A steel wheel in a model-car servo has 40 teeth of module 0.6, shifted by −0.4, and needs a pinion on 15 mm centres that can put 85 N on its teeth at stall. The pinion turns at up to 443 rpm on a fixed, hardened 3 mm pin, greased for life, with 9 mm of room between a washer and a spacer. From the washer, the driven wheel lies at 0.4 to 5.9 mm. A second steel wheel, 2.5 mm thick with a 4.8 mm bore, sits behind it on the same pin and turns the pinion with 0.28 N m. The yearly need is 50.

Ten teeth follow from the centres, with a shift of +0.4 to match the wheel. The load of 85 N on so small a pinion asks for hard flanks, so it is 16MnCr5, hobbed soft and then case-hardened.

The tooth roots measure 4.98 mm, too little to house a bush. The hardened bore is ground to 3.03 mm and runs greased on the pin. Over 6 mm of length it sees about 85 / (3 × 6) = 5 MPa.

The wheel is pressed over a knurled spigot 2.5 mm long, with crests 0.06 mm above its bore. Steel on steel, that press squeezes the thin spigot inwards and could take up the 0.03 mm of running play. The bore is therefore opened to 3.15 mm over its last 2.8 mm, under the wheel.

The 6.3 mm face covers the driven wheel and keeps the second wheel 0.5 mm behind it. The whole is 8.8 mm long, with 0.1 mm of float at each end.

The part in CadQuery (millimetres):

```python
"""Third pinion. Hardened pinion whose ground bore runs greased on the hardened pin, with a knurled spigot for the wheel that turns it.

z = 0 is the end at the washer, 0.1 mm from it; z runs towards the spacer.
"""

from math import acos, cos, pi, radians, sin, tan
import cadquery as cq

EDGE_BREAK = 0.3


class Gear:
    def __init__(self, module, teeth, shift, face, backlash):
        self.module, self.teeth, self.shift, self.face, self.backlash = module, teeth, shift, face, backlash


PRESSURE_ANGLE, SHIFT = 20, 0.4
PINION_BACKLASH, WHEEL_BACKLASH = 0.02, 0.04  # off each tooth
SECOND_WHEEL = Gear(0.6, 40, -SHIFT, 2.5, WHEEL_BACKLASH)
THIRD_PINION = Gear(0.6, 10, SHIFT, 6.3, PINION_BACKLASH)
GEAR_BREAK = 0.2
PIN_RUN_HOLE = 3.03
FINE_SEAT_D = 4.8
KNURL_RISE = 0.06
RELIEF_D, RELIEF_L = 3.15, 2.8  # the third pinion's bore is wider where its wheel squeezes it


def tip_d(gear):
    return gear.module * (gear.teeth + 2 + 2 * gear.shift)


def root_d(gear):
    return tip_d(gear) - 4.5 * gear.module


def half_section(points):
    """A lathe section from (radius, z) corners."""
    return cq.Workplane("XZ").polyline(points).close()


def tooth_gaps(gear):
    """All the gaps of an involute gear on the plane z = 0; a tooth stands on +X."""
    alpha = radians(PRESSURE_ANGLE)
    base, root, out = gear.module * gear.teeth / 2 * cos(alpha), root_d(gear) / 2, tip_d(gear) / 2 + 0.1 * gear.module
    at_base = (pi / 2 - 2 * gear.shift * tan(alpha) + gear.backlash / gear.module) / gear.teeth - (tan(alpha) - alpha)

    def flank(r, side):
        roll = acos(min(base / r, 1))
        angle = at_base + tan(roll) - roll
        return r * cos(angle), side * r * sin(angle)

    radii = [base + (out - base) * (k / 5) ** 1.5 for k in range(6)]
    gap = (
        cq.Workplane("XY")
        .moveTo(*flank(root, -1))
        .lineTo(*flank(base, -1))
        .spline([flank(r, -1) for r in radii[1:]], includeCurrent=True)
        .threePointArc((out, 0), flank(out, 1))
        .spline([flank(r, 1) for r in radii[-2::-1]], includeCurrent=True)
        .lineTo(*flank(root, 1))
        .threePointArc((root, 0), flank(root, -1))
        .close()
        .val()
    )
    return (
        cq.Workplane("XY")
        .polarArray(0, 180 / gear.teeth, 360, gear.teeth)
        .eachpoint(lambda loc: gap.moved(loc))
    )


def pinion_section(gear, bore, seat, seat_l):
    r, b, s, t, c, w = tip_d(gear) / 2, bore / 2, (seat + KNURL_RISE) / 2, GEAR_BREAK, EDGE_BREAK, gear.face
    end = w + seat_l
    mouth = [(RELIEF_D / 2, end), (RELIEF_D / 2, end - RELIEF_L), (b, end - RELIEF_L)]
    return [(b + c, 0), (r - t, 0), (r, t), (r, w - t), (r - t, w), (s, w), (s, end - c), (s - c, end), *mouth, (b, c)]


gear = THIRD_PINION
section = pinion_section(gear, PIN_RUN_HOLE, FINE_SEAT_D, SECOND_WHEEL.face)

result = (
    half_section(section)
    .revolve(360, (0, 0, 0), (0, 1, 0))
    .cut(tooth_gaps(gear).extrude(gear.face))
)
```
